This folding blade cuts small branches and has a file for burrs. It turns 180° on a 6.85 mm bush in a 2 mm layer between thin dividers. With the bush as datum, x toward the handle's open side and y toward the head when shut, a spring bears 6.1 mm behind the centre and can lift 1.5 mm. The spring's end at y = -5.5 stops the open blade, which must carry 4 Nm. Shut, it rests on a 4 mm pin at (-5, 15) and must keep its teeth off a 9 mm steel eye at (-6.5, 54). It must also clear a 4 mm pin at (-1.3, 71.5). A fingernail can reach it only from about x = 8 outward, between y = 50 and 58. Green, wet wood is normal. Make 60,000 a year.

Wet wood closes on a blade, so the teeth must cut wider than the body behind them. Bending the teeth of a 2 mm blade sideways would take them out of the 2 mm layer. Instead I grind both sides at 2°, from 2 mm at the teeth to 1.25 mm at the spine.

The blank is 420 stainless, blanked, hardened and ground. It has fifteen teeth, 2 mm high at 3 mm pitch, bevelled left and right in turn. Their steep sides face the handle, so the saw cuts on the pull, which keeps a thin blade in tension.

The tooth tips lie at x = -0.7, which leaves 1.3 mm to the steel eye. A solid kick at x = -3 lands on the rest pin first.

One side carries 25 slanted file teeth, 1 mm apart. The nail nick, 6.5 mm long and 0.6 mm deep, sits at y = 54 near the spine. The tip is forked. The tang has two flats for the spring and a shoulder for the open stop.

The part in CadQuery (millimetres):

```python
"""Saw."""

from math import radians, sqrt, tan
import cadquery as cq

BUSH_D = 7
TOOL_T = 2
TOOL_L = 70
SPINE_X = 10
EDGE_X = -3
TANG, CAM_R, TANG_R, TANG_RELIEF, SHOULDER_Y = 6.1, 7.6, 1, 2, 5.5  # the flats fall away, so that the spring bears on a corner
KICK_FROM = 10
KICK_TO = 18
NICK_W = 1.5
NICK_DEPTH = 0.6
SAW_NICK = (8.65, 54, 6.5)
SAW_X, SAW_FROM, SAW_TEETH, SAW_PITCH, SAW_H, SAW_RAKE = -0.7, 20, 15, 3, 2, 0.6  # the shut teeth clear the steel eye at (-6.5, 54)
SAW_ANGLE, SAW_LAND, SAW_TAPER, TAPER_FROM = 50, 0.3, 2, 19  # teeth bevelled left and right in turn; both sides taper from their tips, to clear the kerf
FORK = [(SPINE_X, 60, 20), (9, TOOL_L, 0.6), (5.5, 65, 0.6), (2, TOOL_L, 0.6)]
FILE_FROM, FILE_TEETH, FILE_PITCH, FILE_L, FILE_DEPTH, FILE_SLANT = (5.6, 23), 25, 1, 6, 0.4, 25
CORNER_Y = sqrt((CAM_R - TANG_R) ** 2 - (TANG - TANG_R) ** 2)  # the arm on which the spring turns a tool home


def outline(corners):
    """A sketch through corners (x, y, radius)."""
    points = [c[:2] for c in corners]
    shape = cq.Sketch().polygon([*points, points[0]])
    for x, y, r in corners:
        if r:
            shape = shape.vertices(cq.selectors.NearestToPointSelector((x, y, 0))).fillet(r).reset()
    return shape


def tool_blank(corners, t=TOOL_T):
    """A tool on its tang, which is a round cam with a corner for shut and a corner for open, a kick and a shoulder. Corners run from the spine round to the edge."""
    bottom = -CAM_R - 1  # below the cam, which is then cut round
    low, high = [TANG - (CORNER_Y + y) * tan(radians(TANG_RELIEF)) for y in (bottom, SHOULDER_Y)]
    shape = outline([(EDGE_X, KICK_FROM, 3), (-high, SHOULDER_Y, 3), (-low, bottom, 0), (low, bottom, 0), (high, SHOULDER_Y, 1), (SPINE_X, SHOULDER_Y, 1), *corners])
    around_cam = (
        cq.Workplane("XY", origin=(0, -CAM_R, 0))
        .box(3 * CAM_R, 2 * CAM_R, 2 * t)
        .cut(cq.Workplane("XY").circle(CAM_R).extrude(t, both=True))
    )
    return (
        cq.Workplane("XY")
        .placeSketch(shape)
        .extrude(t / 2, both=True)
        .cut(around_cam)
        .edges("|Z")
        .filter(lambda e: -CAM_R + 1 < e.Center().y < -1)
        .fillet(TANG_R)
        .cut(cq.Workplane("XY").circle(BUSH_D / 2).extrude(t, both=True))
    )


def nick(size, z):
    x, y, length = size
    return cq.Workplane("XY", origin=(x, y, z - NICK_DEPTH)).slot2D(length, NICK_W, 90).extrude(TOOL_T)


def bevel_section(angle, z, side):
    """What grinding takes from one side of a tool, in section; the edge lies at x = 0, at height z."""
    reach = (TOOL_T - side * z) / tan(radians(angle))
    return [(-1, z), (0, z), (reach, side * TOOL_T), (-1, side * TOOL_T)]


def saw_corners():
    gullet = SAW_X + SAW_H
    teeth = [c for i in range(SAW_TEETH) for c in ((gullet, SAW_FROM + i * SAW_PITCH, 0.3), (SAW_X, SAW_FROM + i * SAW_PITCH + SAW_RAKE, 0.1))]
    return [*FORK, (gullet, SAW_FROM + SAW_TEETH * SAW_PITCH, 0), *teeth[::-1], (gullet, KICK_TO, 1), (EDGE_X, KICK_TO, 1)]


def saw_side(x):
    """Half the thickness of the tapered blade."""
    return TOOL_T / 2 - (x - SAW_X) * tan(radians(SAW_TAPER))


saw = tool_blank(saw_corners())

spine = cq.Plane(origin=(SPINE_X, TAPER_FROM, 0), xDir=(-1, 0, 0), normal=(0, 1, 0))
for side in (1, -1):
    section = bevel_section(SAW_TAPER, side * saw_side(SPINE_X), side)
    saw = saw.cut(cq.Workplane(spine).polyline(section).close().extrude(TOOL_L))

for i in range(SAW_TEETH):
    side = (-1) ** i
    section = bevel_section(SAW_ANGLE, side * (SAW_LAND - TOOL_T / 2), side)
    saw = saw.cut(
        cq.Workplane("XZ", origin=(SAW_X, SAW_FROM + i * SAW_PITCH, 0))
        .polyline(section)
        .close()
        .extrude(-SAW_PITCH)
    )

saw = saw.cut(nick(SAW_NICK, saw_side(SAW_NICK[0])))

# file teeth
file_plane = cq.Plane(cq.Location((*FILE_FROM, saw_side(FILE_FROM[0]) + 0.02), (0, 1, 0), SAW_TAPER))
file_width = 2 * FILE_DEPTH + 0.08
file_teeth = (
    cq.Workplane(file_plane)
    .pushPoints([(0, i * FILE_PITCH) for i in range(FILE_TEETH)])
    .slot2D(FILE_L + file_width, file_width, FILE_SLANT)
    .extrude(-FILE_DEPTH - 0.02, taper=45)
)
saw = saw.cut(file_teeth)

result = saw
```
